Under a robot tool's 15 mm beam, two hangers carry a belt's idler shaft and can slide along the beam before they are bolted tight. Design the fixed abutment from which both are pushed outward to tension the belts: the hangers' near edges are 17 mm from its face, their centres 66 mm apart across the beam. Together they push back with 400 N, or 800 N if the drive jams. The belts run 57 mm below the beam, a carriage passes 10 mm inboard of the nearer hanger's centre, and the tool needs one such part, 40 a year.

Each hanger gets its own jack screw, so the idler shaft can be squared up as well as tensioned. One bar takes both screws, 66 mm apart, which keeps their threads in line with the hangers.

The bar is milled from 6061, 84 mm long, 15 mm wide and 20 mm high. The height leaves 37 mm above the belts, and the inner end stops 1 mm short of the passing carriage. The M6 jack threads run through the full 15 mm, and lie 10 mm below the beam to keep the tipping moment small: 800 N x 10 mm = 8 N m.

Two M6 screws from above hold the bar, 30 mm apart and between the jack screws, so the cross holes don't meet. Even at a modest 5 kN each, friction holds 2 x 5,000 x 0.15 = 1,500 N against the 800. Their blind holes end 6 mm above the bar's lower face.

The model, in FreeCAD:

```python
"""Tension bar, in its place under the beam. The origin is the middle of the beam's top face; X runs along the beam, away from the hangers, and Z up."""

import math
import FreeCAD as App
import Part
from FreeCAD import Vector

PITCH = {3: 0.5, 4: 0.7, 5: 0.8, 6: 1, 8: 1.25, 10: 1.5, 12: 1.75, 16: 2, 20: 2.5}  # ISO 261 coarse
X, Z = Vector(1, 0, 0), Vector(0, 0, 1)


def block(x0, x1, y0, y1, z0, z1):
    return Part.makeBox(x1 - x0, y1 - y0, z1 - z0, Vector(x0, y0, z0))


def tap(solid, d, length, grip, axis, places, through=0):
    """Threads through that thickness, or blind ones over a deeper core hole."""
    pitch = PITCH[d]
    thread, core = length + math.ceil(3.2 * pitch) / 2, length + math.ceil(6.6 * pitch) / 2 + 0.5
    holes = [(d, grip + through)] if through else [(d - pitch, core), (d, thread)]
    for place in places:
        for diameter, depth in holes:
            solid = solid.cut(Part.makeCylinder(diameter / 2, depth - grip, place - axis * grip, axis * -1))
    return solid


BEAM_HALF = 160
BEAM_THICK = 15
PULLEY_WIDTH = 25
PULLEY_Y = 93
HANGER = 16
PULLEY_BACK = PULLEY_Y + 2 * PULLEY_WIDTH
TENSION_BAR = (-584, -569, 76, BEAM_HALF, -BEAM_THICK - 20, -BEAM_THICK)

# Screws of one size: diameter, length, grip, axis, places.
# Each place is the face under a head; grip is what the head clamps.
BAR_SCREWS = (6, 25, BEAM_THICK, Z, [Vector(sum(TENSION_BAR[:2]) / 2, y, 0) for y in (103, 133)])
JACK_SCREWS = (6, 35, 3, X, [Vector(TENSION_BAR[1] + 3, y, -BEAM_THICK - 10) for y in (PULLEY_Y - HANGER / 2, PULLEY_BACK + HANGER / 2)])  # threaded to the head

bar = block(*TENSION_BAR)
bar = tap(bar, *BAR_SCREWS)
bar = tap(bar, *JACK_SCREWS, through=TENSION_BAR[1] - TENSION_BAR[0])

result = bar
Part.show(result)
```
